Four of these posts hold the nose and tail of a quadcopter's upper deck above its floor.
- The floor is 3 mm thick and the deck 2 mm, with 35 mm clear between them. Each has a 3.2 mm hole on the post's axis.
- A moulded sleeve, 35 mm long, slides over the post before the deck goes on, and carries a camera or the tail. Its bore is 6.1 mm at mid-length and widens to about 6.5 mm at both ends.
- The deck carries a battery of 0.8 kg. At 4.2 g that makes about 33 N, shared by eight posts.
- Deck and floor must come off separately for service.
- Used outdoors; 20,000 a year.

The sleeve fixes the diameter: 6 mm passes its 6.1 mm throat. The load is only a few newtons a post, so aluminium 6061-T6 is ample. The post is turned from bar and anodised.

Each end has its own M3 thread, so deck and floor come off independently. The threads are 7.5 mm deep; an M3 × 8 screw through the floor goes in 5 mm, and an M3 × 6 through the deck 4 mm.

Between the ends the post narrows to 5 mm. The full diameter runs 7 mm in from each end, so nearly the whole thread has full wall round it, and the sleeve is guided by these two lands only. Edges are broken by 0.3 mm, which helps the sleeve on. Both ends are alike, so the post can't go in upside down.

The part in CadQuery (millimetres):

```python
"""Long standoff."""

import cadquery as cq

CLEAR_HEIGHT = 35
POST_D, POST_WAIST, POST_COLLAR, POST_THREAD = 6, 5, 7, 7.5

length = CLEAR_HEIGHT

r, waist, edge = POST_D / 2, POST_WAIST / 2, 0.3
post = (
    cq.Workplane("XZ")
    .polyline([(0, 0), (r - edge, 0), (r, edge), (r, POST_COLLAR), (waist, POST_COLLAR + 1.5), (waist, length - POST_COLLAR - 1.5), (r, length - POST_COLLAR),
               (r, length - edge), (r - edge, length), (0, length)])
    .close()
    .revolve(360, (0, 0, 0), (0, 1, 0))
)
for end in (">Z", "<Z"):
    post = post.faces(end).workplane().hole(2 * 1.5, POST_THREAD)  # M3
    post = post.faces(end).workplane().hole(2 * 1.25, POST_THREAD + 1.5)

result = post
```
